- Middle gear of the three-stage spur drives in a robot vacuum. Each drive has two of them in series, one driving the next. There are four drives, so 400,000 gears a year.
- Reduction wanted: about 60 to 1 with a 51-tooth output gear, about 53 to 1 with a 45-tooth one.
- Teeth: module 0.5, 20 degrees. The motor's pinion has 13 teeth, shifted +0.3. The output gears are shifted −0.3 and 4.4 wide.
- Shafts are 16 mm apart; the 45-tooth gear is at 14.5.
- Along the shafts, from the motor's face: pinion 2.6 to 9.0; first gear's room 2.8 to 11.2; second gear's room 6.4 to 14.8; output gear 10.2 to 14.6.
- It turns on a fixed 2 mm steel pin. The housing's inner radius is 13.5.
- Worst load: 0.38 N m at the 51-tooth output gear. Greased once, for life.

Since the gear has to mesh with itself at 16 mm, its two toothings must add up to 64 teeth: 51 and 13. That gives 3.92 per stage and 60.4 in all.

Acetal runs on steel with little grease and moulds accurately. A 13-tooth pinion would be undercut, so it is shifted by +0.3 and the wheel by −0.3, which keeps the centre distance.

The last pinion sees 0.38 / 0.01275 = 30 N. Over 4.4 mm of face, with a form factor of about 0.3, that is 45 MPa at the root. Acetal yields near 65, so it will stand a stall but not a life at that load.

The wheel is 3 mm wide and the whole gear 8 long, which leaves 0.2 mm of play at each end. The web is thinned to 1.8 mm between hub and rim, so that the wheel has no thick disc to sink and warp. The bore is 2.15 mm, with a lead-in.

The part in build123d (millimetres):

```python
"""Compound gear. z = 0 is the wheel's end, which faces the motor: 3.0 from the motor's face for the first gear, 6.6 for the second."""

from functools import cache
from math import acos, cos, degrees, pi, radians, sin, tan
from build123d import *

DRAFT = 1
LEAD_IN = 0.4  # at the mouths of bores
PIN_RUN = 2.15
MODULE, SHIFT, BACKLASH = 0.5, 0.3, 0.1
PINION_Z = 13
WHEEL_Z = 51
GEAR_W = 3
COMPOUND_L = 8


def polar(r, angle):
    return r * cos(radians(angle)), r * sin(radians(angle))


def outline(points):
    """A polygon; a third number rounds that corner."""
    with BuildSketch() as sketch:
        Polygon(*[p[:2] for p in points], align=None)
        for x, y, *r in points:
            if r and r[0]:
                fillet(sketch.vertices().sort_by_distance((x, y, 0))[0], r[0])
    return sketch.face()


def post(x, y, d, z0, z1, draft=DRAFT):
    """A round boss or hole of diameter d at z0."""
    plane, h = Plane((x, y, z0), z_dir=(0, 0, z1 - z0)), abs(z1 - z0)
    return Solid.make_cone(d / 2, d / 2 - h * tan(radians(draft)), h, plane) if draft else Solid.make_cylinder(d / 2, h, plane)


def hole(x, y, d, z0, z1):
    return post(x, y, d, z0, z1, 0)


def lead_in(x, y, d, z, way, size=LEAD_IN):
    """The chamfer at the mouth z of a bore that runs up (1) or down (-1) from there."""
    return post(x, y, d + 2 * size, z, z + way * (size + 0.1), 45)


def turned(profile, start=0, sweep=360):
    """Points (r, z) revolved about z."""
    return Rot(0, 0, start) * Solid.revolve(Plane.XZ * outline(profile), sweep, Axis.Z)


@cache
def teeth(count, shift):
    """Involute teeth of 20 degrees, one of them on +x."""
    angle, pitch_r = radians(20), MODULE * count / 2
    base, tip, root = pitch_r * cos(angle), pitch_r + MODULE * (0.95 + shift), pitch_r - MODULE * (1.25 - shift)
    involute = lambda a: tan(a) - a
    half = lambda r: degrees((MODULE * (pi / 2 + 2 * shift * tan(angle)) - BACKLASH / 2) / (2 * pitch_r) + involute(angle) - involute(acos(min(base / r, 1))))
    radii, step, edges = (root, (root + tip) / 2, tip), 360 / count, []
    for k in range(count):
        up, down = ([polar(r, k * step + way * half(r)) for r in radii[::-way]] for way in (-1, 1))
        edges += [Edge.make_three_point_arc(*up), Edge.make_line(up[2], down[0]), Edge.make_three_point_arc(*down), Edge.make_line(down[2], polar(root, (k + 1) * step - half(root)))]
    return Face(Wire(edges))


with BuildPart() as gear:
    extrude(teeth(WHEEL_Z, -SHIFT), GEAR_W)
    extrude(teeth(PINION_Z, SHIFT), COMPOUND_L)
    add([turned([(4.5, GEAR_W), (5, 1.8), (10, 1.8), (10.5, GEAR_W)]), hole(0, 0, PIN_RUN, 0, COMPOUND_L), lead_in(0, 0, PIN_RUN, 0, 1, 0.3)], mode=Mode.SUBTRACT)

result = gear.part
```
